- Hinge pin between a suction cup's cast holder and a frame bar; the cup rocks about 10° on it.
- Datum: the bar's middle. The bar is 41.3 mm square with 3 mm walls; the holder's two lugs straddle it and end about 31 mm on either side. Their outer faces are as cast.
- All holes are Ø12.1.
- Two springs push the holder away from the bar with 72 N, so the holes don't line up by themselves: until the holder is pressed in, they stand 8.6 mm out of line.
- Across the pin: up to 800 N, with the pane flat and off centre.
- On one side a valve handle swings. It comes within 35.5 mm of the datum, and its top is 7 mm below the pin's axis. The other side is free.
- Cups are swapped often, by hand, in a rental yard.
- 800 a year.

Frequent swapping calls for a pin with a head on the free side and a removable clip on the other. I turn it from C45 and zinc-plate it.

The shank is Ø11.94. In the bar's two 3 mm walls 800 N then bears with about 11 MPa, and shear is under 4 MPa. The Ø18 head, 3 mm thick, stops against the lug.

The tail tapers to Ø7 over 4 mm. It finds a hole that is up to 2.5 mm out of line and draws the sprung holder into place from there. The springs hold it 8.6 mm out, so one hand must first press the holder in by about 6.1 mm, against up to about 51 N, while the other pushes the pin.

A Ø9 groove takes a clip that pushes on from the side. It leaves 1.6 mm of end play for the rough cast faces, yet the clip still sits between lug and valve handle. Beyond it the last 2 mm of shank and the tapered tail pass over the handle with 1 mm to spare.

The part in OpenSCAD (millimetres):

```openscad
// Cup pin, along z with its tail down. z = 0 is the underside of its head; the bar's middle is at z = -31.3.

$fn = 96;

LEAD = 0.5;  // lead-in chamfer
SHAFT_PLAY = 0.06;
DRAFT = 2;
CUP_PIN_Z = 45;
CUP_PIN_D = 12;
CUP_PIN_HEAD = [18, 3];  // diameter, height
CUP_PIN_PLAY = 1.6;
CUP_PIN_NOSE = [7, 4];  // diameter at the tip, length
LUG_OUT = 32.5;

LEAN = tan(DRAFT);
CUP_PIN_SEAT = LUG_OUT - LEAN * (CUP_PIN_Z - CUP_PIN_HEAD[0] / 2) + 0.05;
CUP_PIN_GROOVE = [9, -2 * CUP_PIN_SEAT - CUP_PIN_PLAY - 1.25, 1.3];  // DIN 6799; the lugs are as cast
CUP_PIN_R = (CUP_PIN_D - SHAFT_PLAY) / 2;
CUP_PIN_END = CUP_PIN_GROOVE[1] - 2 - CUP_PIN_NOSE[1];  // its nose draws the sprung holder into line
CUP_PIN_OUT = [
    [CUP_PIN_NOSE[0] / 2, CUP_PIN_END],
    [CUP_PIN_R, CUP_PIN_END + CUP_PIN_NOSE[1]],
    [CUP_PIN_R, 0],
    [CUP_PIN_HEAD[0] / 2, 0],
    [CUP_PIN_HEAD[0] / 2, CUP_PIN_HEAD[1] - LEAD],
    [CUP_PIN_HEAD[0] / 2 - LEAD, CUP_PIN_HEAD[1]]
];

module ring(outside, inside, z, high) {
    rotate_extrude()
        translate([inside / 2, z])
            square([(outside - inside) / 2, high]);
}

// The outline (radius, z) of a turned piece, closed along its axis.
module solid(outline) {
    rotate_extrude()
        polygon(concat(
            [[0, outline[0][1]]],
            outline,
            [[0, outline[len(outline) - 1][1]]]
        ));
}

difference() {
    solid(CUP_PIN_OUT);
    ring(CUP_PIN_HEAD[0] + 2, CUP_PIN_GROOVE[0], CUP_PIN_GROOVE[1], CUP_PIN_GROOVE[2]);
}
```
